Job: turn a hobby servo's motion into the push that lifts a woodpecker's head, and hold it there while the bill knocks on a tree.

On one side sits a disc horn, 24 mm across, with a raised pilot of 8.8 × 1.5 mm and two M3 threads 9.5 mm from the shaft, on a line square to the crank. The horn is 4 mm thick, and its own M3 centre screw must be reachable with the crank in place. The screws are M3 × 8 button heads.

The pushrod's pin lies 21 mm from the shaft. It runs in a bronze bush 5.94 mm across and 6.7 mm long, whose 8 mm flange rests on the face away from the horn; the bush should stand 0.2 mm proud of the other face.

Blows bring 1 N m, 15 times a second, and a stalled servo 3 N m. Outdoors, in sun. Four a year.

Four a year and a flat shape suit a solid ASA print, laid flat so that the layers follow the arm. The thickness is 6.5 mm, which lets the 6.7 mm bush stand 0.2 mm proud, so the pin's head runs on bronze.

The plan is two rounds joined by straight flanks: 14 mm radius over the horn, 6.5 mm round the pin. That leaves 3.5 mm of wall round the bush, whose seat is reamed to 6 mm for bonding.

A 9 mm bore fits over the horn's pilot and centres the crank; the horn's centre screw goes in through it. Two M3 screws carry the torque: 3 N m / (2 × 9.5 mm) = 158 N each at stall. Their heads are sunk 2.25 mm, so an 8 mm screw enters the horn by 3.75 mm and does not come out behind. The outer rim is rounded by 1.5 mm.

CAD program (CadQuery, mm):

```python
"""Crank."""

import math
import cadquery as cq

LINK_T = 6.5
BUSH_D = 6
M3_CLEAR = 3.4
M3_HEAD_ROOM = 6.2
LEAD_IN = 0.4
CRANK = 21
CRANK_R, CRANK_TIP_R, CRANK_SUNK = 14, 6.5, 2.25
HORN_PILOT = (8.8, 1.5)
HORN_HOLE_R = 9.5
HORN_CLOCK = 90


def polar(r, angle):
    return r * math.cos(math.radians(angle)), r * math.sin(math.radians(angle))


# The straight flanks touch both rounds at this angle either side of the X axis
flank = math.degrees(math.acos((CRANK_R - CRANK_TIP_R) / CRANK))
hub_x, hub_y = polar(CRANK_R, flank)
tip_x, tip_y = polar(CRANK_TIP_R, flank)

crank = (
    cq.Workplane("XY")
    .moveTo(hub_x, -hub_y)
    .lineTo(CRANK + tip_x, -tip_y)
    .threePointArc((CRANK + CRANK_TIP_R, 0), (CRANK + tip_x, tip_y))
    .lineTo(hub_x, hub_y)
    .threePointArc((-CRANK_R, 0), (hub_x, -hub_y))
    .close()
    .extrude(LINK_T)
    .faces(">Z")
    .edges()
    .fillet(1.5)
)

# Holes with a lead-in: the horn pilot enters from below, the bush from above
pilot_d = HORN_PILOT[0] + 0.2
crank = (
    crank.faces("<Z")
    .workplane(origin=(0, 0, 0))
    .cskHole(pilot_d, pilot_d + 2 * LEAD_IN, 90)
    .faces(">Z")
    .workplane(origin=(CRANK, 0, LINK_T))
    .cskHole(BUSH_D, BUSH_D + 2 * LEAD_IN, 90)
)

# Horn screws
crank = (
    crank.faces(">Z")
    .workplane(origin=(0, 0, LINK_T))
    .polarArray(HORN_HOLE_R, HORN_CLOCK, 360, 2)
    .cboreHole(M3_CLEAR, M3_HEAD_ROOM, CRANK_SUNK)
)

result = crank
```
